Two lenses carry the light of a xenon arc to a cuvette, one near each end of the path. Design one holder that serves at both places, turned round.

- The beam runs 40 mm above a 6 mm bench plate and needs 22 mm clear.
- Each lens is 25 mm across with a 3 mm edge, flat on one side and domed by up to 4.3 mm on the other. The flat sides face outward, 200 mm apart.
- Outside the flat faces, the lamp house begins after 4 mm and a moving shutter after 5 mm.
- A threaded ring, M27 x 1 and 4 mm long, retains the lens from its domed side.
- A tube of 30 mm diameter, 183.6 mm long, joins the two holders and keeps out stray light.
- The bench has two 4.5 mm holes for screws from below, 20 mm apart across the beam, 4 mm inward of the lens's flat face.
- At the lamp, the holder stands in a slot 42 mm wide and 61 mm high.
- 2,000 a year.

Lens, ring and tube must share one axis at 40 mm height. I mill the holder from aluminium 6061 and cut seat, thread and tube socket from one side in one set-up, so they can't be out of line with each other.

The lens's flat face rests on a 3 mm lip with a 22 mm bore. The lip leaves 1 mm to the lamp house and 2 mm to the shutter. A 25.2 mm seat centres the lens. The full thread begins 2.4 mm above the lip, below the top of the 3 mm lens edge, so the ring can always press on the glass.

The tube enters a 30.2 mm socket, 3 mm deep. Between the two socket floors it has 0.4 mm of play, so it can't push the holders apart.

The block is 40 mm wide, 60 mm high and 14 mm thick, which leaves 4.9 mm beside the socket. Two blind M4 threads in its foot take the screws from below. Black anodising keeps stray reflections down.

CAD program (CadQuery, mm):

```python
"""Lens block. The beam is its z axis."""

import cadquery as cq

BEAM_Z = 185
BENCH_Z = 145
BEAM_H = BEAM_Z - BENCH_Z
LENS_D = 25
LENS_CLEAR = 22
RING_D = 27
RING_PITCH = 1
RING_RUN = 2.4
BLOCK_W = 40
BLOCK_T = 14
LENS_SEAT = 3
BLOCK_SCREW_X = 10
TUBE_D = 30
TUBE_SEAT = 3
PITCH = {2: 0.4, 2.5: 0.45, 3: 0.5, 4: 0.7, 5: 0.8, 8: 1.25}


def hole(d, z0, z1):
    """A bore of d on the beam, from z0 to z1."""
    return cq.Workplane("XY", origin=(0, 0, z0)).circle(d / 2).extrude(z1 - z0)


def tapped(d, depth, at):
    """Blind threads up from the block's foot, drilled three pitches deeper."""
    foot = cq.Workplane("XZ", origin=(0, -BEAM_H, 0))
    thread = foot.pushPoints(at).circle(d / 2).extrude(-depth)
    drill = foot.pushPoints(at).circle((d - PITCH[d]) / 2).extrude(-(depth + 3 * PITCH[d]))
    return thread.union(drill)


result = (
    cq.Workplane("XY")
    .center(0, BLOCK_W / 4 - BEAM_H / 2)
    .rect(BLOCK_W, BEAM_H + BLOCK_W / 2)
    .extrude(BLOCK_T)
    .edges("|Z")
    .fillet(2)
    .cut(hole(LENS_CLEAR, 0, BLOCK_T))
    .cut(hole(LENS_D + 0.2, LENS_SEAT, BLOCK_T))
    .cut(hole(RING_D - RING_PITCH, LENS_SEAT + 0.8, BLOCK_T))
    .cut(hole(RING_D, LENS_SEAT + RING_RUN, BLOCK_T))
    .cut(hole(TUBE_D + 0.2, BLOCK_T - TUBE_SEAT, BLOCK_T))
    .cut(tapped(4, 12, [(s * BLOCK_SCREW_X, BLOCK_T / 2) for s in (-1, 1)]))
)
```
